An air deburring spindle has to be mounted on a robot's standard tool face and fed with air. Heights are from that face.

1. The tool face is ISO 9409-1-50-4-M6: a 63 mm pilot, four M6 threads 10 mm deep on a 50 mm circle, and a 6 mm dowel on the same circle, 45° from two of them. The dowel stands out 5.5 mm.
2. The spindle's holder has an 87 mm flange, four M4 x 12 screws on a 72 mm circle that reach 8 mm beyond it, and a 31.4 mm pilot 2 mm long.
3. The holder presses the spindle's 28 mm collar against this part, 2.5 mm below the flange. An 8 mm air tail stands 6 mm out of the collar.
4. Air at 6 bar arrives through an elbow with an M12 x 1 thread, 8 mm long, on the side opposite the dowel.
5. The burr pushes sideways with 20 N, about 305 mm from the tool face.
6. Keep the height under 30 mm, to spare reach.
7. 5,000 are needed a year.

The side force gives only 20 x 0.305 = 6 Nm, so the holes and air way set the size, not strength. The part is turned from 6061-T6 bar, drilled and powder coated black on its outside only. Both end faces, the socket, the recess for the holder, all bores and all threads are masked: a coat is at least 0.06 mm thick, which would narrow the socket by 0.12 mm, and it has only 0.05 mm to spare over a 63 mm pilot.

It is 87 mm across, like the holder, and stands 25.5 mm above the tool face. A 63.05 mm socket reaches 4.5 mm down over the face's pilot. The M6 heads sit in deep bores on 12 mm of metal, so M6 x 20 screws engage 8 mm.

Air enters at 12.5 mm height and runs through a 6 mm hole to the middle, then up into the spindle's hollow tail. An O-ring with a 2 mm cord lies in a groove 1.6 mm deep under the collar, so tightening the holder squeezes it by a fifth.

The four M4 threads start 20° round from the dowel's cross axis. On the axis itself, one would run into the M12 port.

CAD program (FreeCAD, mm):

```python
"""Tool adapter. The robot's tool face lies at z = 116.55, and z points toward the spindle."""

import FreeCAD as App
import Part
from FreeCAD import Vector
from math import cos, radians, sin

TOOL_FACE = 116.55
PITCH = {2: 0.4, 3: 0.5, 4: 0.7, 5: 0.8, 6: 1.0}  # ISO 261 coarse
CLEAR = {2: 2.2, 3: 3.4, 4: 4.5, 5: 5.5, 6: 6.6}  # ISO 273
SLIP = 0.015
WIDE_SLIP = 0.04
LEAD = 0.4  # lead-in chamfer
ISO_CIRCLE = 25
ISO_PILOT = 31.5
ISO_RECESS = 15.75
ISO_DEPTH = 6.5
ADAPTER_RADIUS = 43.5
ADAPTER_AT = 112
HOLDER_AT = 142
HOLDER_SCREWS = 36
DOWEL_ANGLE = 270
AIR_AT = 129
AIR_FACE = 42
AIR_BORE = 8
AIR_ANGLE = 90
AIR_OUTLET = 8.2
AIR_GLAND = 13
AIR_GLAND_DEPTH = 1.6
SPINDLE_AT = HOLDER_AT - 2.5
UP = Vector(0, 0, 1)
DOWN = Vector(0, 0, -1)


def polar(radius, angle, z=0):
    return Vector(radius * cos(radians(angle)), radius * sin(radians(angle)), z)


def outline(corners):
    """The half section of a round piece. A corner is (r, z) or (r, z, chamfer)."""
    points = []
    for i, (r, z, *chamfer) in enumerate(corners):
        corner = Vector(r, 0, z)
        if chamfer:
            for other in (corners[i - 1], corners[(i + 1) % len(corners)]):
                side = Vector(other[0], 0, other[1]) - corner
                side.normalize()
                points.append(corner + side * chamfer[0])
        else:
            points.append(corner)
    return Part.Face(Part.makePolygon(points + [points[0]]))


def drilled(diameter, depth, at, direction=DOWN):
    return Part.makeCylinder(diameter / 2, depth, at, direction)


def tapped(size, depth, at):
    """A blind thread, and the tap drill's hole three pitches deeper."""
    return [drilled(size, depth, at), drilled(size - PITCH[size], depth + 3 * PITCH[size], at)]


def boss(radius, height, at, direction=UP):
    return Part.makeCylinder(radius, height, at, direction)


def circle_of(radius, count, z, start=0):
    """Places on a bolt circle."""
    return [polar(radius, start + 360 * k / count, z) for k in range(count)]


def adapter_section():
    socket = ISO_PILOT - SLIP + WIDE_SLIP  # the flange's pilot keeps its standard 63 h8
    return outline([(0, TOOL_FACE), (socket, TOOL_FACE), (socket, ADAPTER_AT, 0.5), (ADAPTER_RADIUS, ADAPTER_AT, 1), (ADAPTER_RADIUS, HOLDER_AT, LEAD),
                    (ISO_RECESS, HOLDER_AT, LEAD), (ISO_RECESS, SPINDLE_AT), (0, SPINDLE_AT)])


ADAPTER_SEAT = TOOL_FACE + 12

adapter = adapter_section().revolve(Vector(0, 0, 0), UP, 360)

holes = []
for at in circle_of(ISO_CIRCLE, 4, ADAPTER_SEAT, 45):
    holes.append(drilled(CLEAR[6], ADAPTER_SEAT - TOOL_FACE, at))
    holes.append(boss(5.5, HOLDER_AT - ADAPTER_SEAT, at))
holes.append(drilled(6.1, ISO_DEPTH, polar(ISO_CIRCLE, DOWEL_ANGLE, TOOL_FACE), UP))
for at in circle_of(HOLDER_SCREWS, 4, HOLDER_AT, 20):
    holes += tapped(4, 10, at)

# air way to the spindle
air = polar(AIR_FACE, AIR_ANGLE, AIR_AT)
outward = polar(1, AIR_ANGLE)
inward = polar(-1, AIR_ANGLE)
holes.append(boss(9, 3, air, outward))
holes.append(drilled(12, 10, air, inward))  # M12 x 1
holes.append(drilled(11, 13, air, inward))
holes.append(drilled(AIR_BORE - 2, AIR_FACE, air, inward))
holes.append(drilled(AIR_OUTLET, HOLDER_AT - AIR_AT + 4, Vector(0, 0, HOLDER_AT)))
holes.append(drilled(AIR_GLAND, AIR_GLAND_DEPTH, Vector(0, 0, SPINDLE_AT)))

for hole in holes:
    adapter = adapter.cut(hole)

result = adapter.removeSplitter()
Part.show(result)
```
